- Closes the left side of a sorting robot over its drive wheel, lets warm air out and comes off sideways for service.
- Datum: the robot's long middle plane, the wheel axle and the floor.
- Top plate: upper face 183 mm high, edge 129.5 mm out. Two spring tongues, bonded under the cover's top edge, snap in under it.
- Wheel: 120 mm across, axle 60 mm high, outer face 195 mm out; it can rise 5 mm.
- Two upright pads carry the cover, 90 mm before and behind the axle, from 49 to 91 mm high and 213 mm out. Foam tape 0.5 mm thick bonds it to them, and they come off with it.
- End shells: their edges lie 131 mm from the axle at 44 mm high and 167 mm at 168 mm high, and must be hidden.
- Room: up to 245 mm out.
- Fingers must not reach in.
- Indoors; scuffs from passing robots.
- 40 a year.

The sides lean inward at 18.5° to meet the top plate, but a plain leaning wall does not clear the wheel: at 120 mm high its outer face would be 194 mm out, and the tyre stands at 195 mm. So I raise a facet with its ridge 215 mm out and 99 mm high. Over the raised wheel about 3 mm remain, and the facet stiffens the panel as well.

Vacuum-formed ABS, 2.5 mm thick, suits a panel of this size at 40 a year. The ridge is rounded to about 14 mm and the shoulder to 15 mm, so that the sheet does not thin sharply.

The cover reaches from 44 mm high to the top plate, with a 0.5 mm seam there. It is 294 mm long at the foot and 372 mm at the top, which overlaps the shells' edges by 16 to 20 mm, and by about 3 mm at the rounded foot corners.

Air passes through 226 drilled holes in two fields on the upper facet. At 2.5 mm they keep fingers out.

The part in FreeCAD (millimetres):

```python
"""Left cover."""

import math
import FreeCAD as App
import Part
from FreeCAD import Vector

SIDES = (-1, 1)
FAR = 600


def sin(degrees):
    return math.sin(math.radians(degrees))


def cos(degrees):
    return math.cos(math.radians(degrees))


def tan(degrees):
    return math.tan(math.radians(degrees))


SKIRT_Z = 10
TOP_Z = 183
SIDE_Y, SIDE_Z, SIDE_LEAN, SHOULDER_R = 219, 44, 18.5, 15
SILL_Y = 201
SILL_KNEE = 38
SILL_R = 14
WALL = 2.5
SADDLE_TOP_X, SADDLE_FOOT_X, SADDLE_KNEE_Z, SADDLE_R = 186, 147, 168, 18
FACET_TOP, FACET_FOOT, FACET_RIDGE, FACET_R, FACET_ROOT_R = (166, 168), (133, 53), (124, 215, 99), 14, 10
VENT_D, VENT_FOOT, VENT_PITCH = 2.5, 19, 6  # the lowest row lies VENT_FOOT up the facet from its ridge
VENT_ROWS = [(7, 112, 17), (7.5, 117, 17), (8, 122, 17), (9, 127, 17), (9.5, 126, 16), (10, 125, 15), (11, 124, 14)]  # from, to, holes
SEAM_Y = 130  # the cover's edge beside the top plate; the cover draws off sideways


def side_y(z):
    return SIDE_Y - (z - SIDE_Z) * tan(SIDE_LEAN)


def facet(a, b, c, inset=0):
    """A block outside the plane through three points, facing -y, and moved in by inset."""
    normal = (b - a).cross(c - a).normalize()
    if normal.y > 0:
        normal = normal * -1
    block = Part.makeBox(2 * FAR, 2 * FAR, FAR, Vector(-FAR, -FAR, 0))
    place = App.Placement(a - normal * inset, App.Rotation(Vector(0, 0, 1), normal))
    return block.transformed(place.toMatrix())


def both_ways(half):
    """A symmetric outline from its half at positive first coordinate, counter-clockwise; each corner has its radius."""
    return [*half, *((-u, v, r) for u, v, r in reversed(half))]


def rounded(corners, inset=0):
    """The face within convex corners (point, radius), moved in by inset."""
    edges, ends = [], []
    for i, (point, radius) in enumerate(corners):
        before = (corners[i - 1][0] - point).normalize()
        after = (corners[(i + 1) % len(corners)][0] - point).normalize()
        half = before.getAngle(after) / 2
        inward = (before + after).normalize()
        tip = point + inward * (inset / math.sin(half))
        r = max(radius - inset, 0)
        start = tip + before * (r / math.tan(half))
        end = tip + after * (r / math.tan(half))
        if r > 0:
            edges.append(Part.Arc(start, tip + inward * (r / math.sin(half) - r), end).toShape())
        ends.append((start, end))
    for i in range(len(ends)):
        edges.append(Part.LineSegment(ends[i - 1][1], ends[i][0]).toShape())
    return Part.Face(Part.Wire(Part.sortEdges(edges)[0]))


VENT_LEAN = math.degrees(math.atan2(FACET_RIDGE[1] - side_y(FACET_TOP[1]), FACET_TOP[1] - FACET_RIDGE[2]))
VENTS = [(s * (a + (b - a) * k / (n - 1)), VENT_FOOT + row * VENT_PITCH) for s in SIDES for row, (a, b, n) in enumerate(VENT_ROWS) for k in range(n)]


def waist(inset):
    """The body's section: leaning sides, tucked in at the sills, and a flat top."""
    tuck = (side_y(SILL_KNEE) - SILL_Y) / (SILL_KNEE - SKIRT_Z)
    corners = both_ways([
        (SILL_Y + (-20 - SKIRT_Z) * tuck, -20, 0),
        (side_y(SILL_KNEE), SILL_KNEE, SILL_R),
        (side_y(TOP_Z), TOP_Z, SHOULDER_R),
    ])
    return rounded([(Vector(-FAR / 2, y, z), r) for y, z, r in corners], inset)


def trunk(inset):
    return waist(inset).extrude(Vector(FAR, 0, 0))


def cheek(inset):
    """The hipped facet that stands out of the left side."""
    ridge_x, ridge_y, ridge_z = FACET_RIDGE
    top, foot = (Vector(x, -side_y(z), z) for x, z in (FACET_TOP, FACET_FOOT))
    ridge = Vector(ridge_x, -ridge_y, ridge_z)
    flip = lambda p: Vector(-p.x, p.y, p.z)
    part = Part.makeBox(FAR, 100, TOP_Z - SIDE_Z - 8, Vector(-FAR / 2, -250, SIDE_Z + 2))
    for corners in ((top, flip(top), ridge), (foot, flip(foot), ridge), (top, foot, ridge), (flip(top), flip(foot), flip(ridge))):
        part = part.cut(facet(*corners, inset))
    part = part.common(facet(top, flip(top), foot, inset + 3))
    hips = [e for e in part.Edges if any(abs(v.Z - ridge_z) < 4 and abs(v.X) < ridge_x + 4 for v in e.Vertexes)]
    return part.makeFillet(FACET_R - inset, hips)


def saddle_form(inset):
    part = trunk(inset).fuse(cheek(inset)).removeSplitter()
    # the loop where the cheek meets the leaning side
    root = [e for f in part.Faces if len(f.Wires) > 1 for w in f.Wires if w.BoundBox.XLength < 2 * SADDLE_TOP_X for e in w.Edges]
    return part.makeFillet(FACET_ROOT_R + inset, root)


def saddle_outline():
    """The side covers seen from the side."""
    corners = both_ways([
        (SADDLE_FOOT_X, SIDE_Z, SADDLE_R),
        (SADDLE_TOP_X, SADDLE_KNEE_Z, SADDLE_R),
        (SADDLE_TOP_X, TOP_Z + 30, 0),
    ])
    return rounded([(Vector(x, -SEAM_Y, z), r) for x, z, r in corners])


def side_cover():
    """The left one; both are formed on one tool."""
    part = saddle_outline().extrude(Vector(0, -FAR, 0))
    part = part.common(saddle_form(0)).cut(saddle_form(WALL))
    origin = Vector(0, -FACET_RIDGE[1], FACET_RIDGE[2])
    up = Vector(0, sin(VENT_LEAN), cos(VENT_LEAN))
    out = Vector(0, -cos(VENT_LEAN), sin(VENT_LEAN))
    vents = [Part.makeCylinder(VENT_D / 2, 6, origin + Vector(u, 0, 0) + up * v + out, out * -1) for u, v in VENTS]
    return part.cut(vents).removeSplitter()


result = side_cover()
Part.show(result)
```
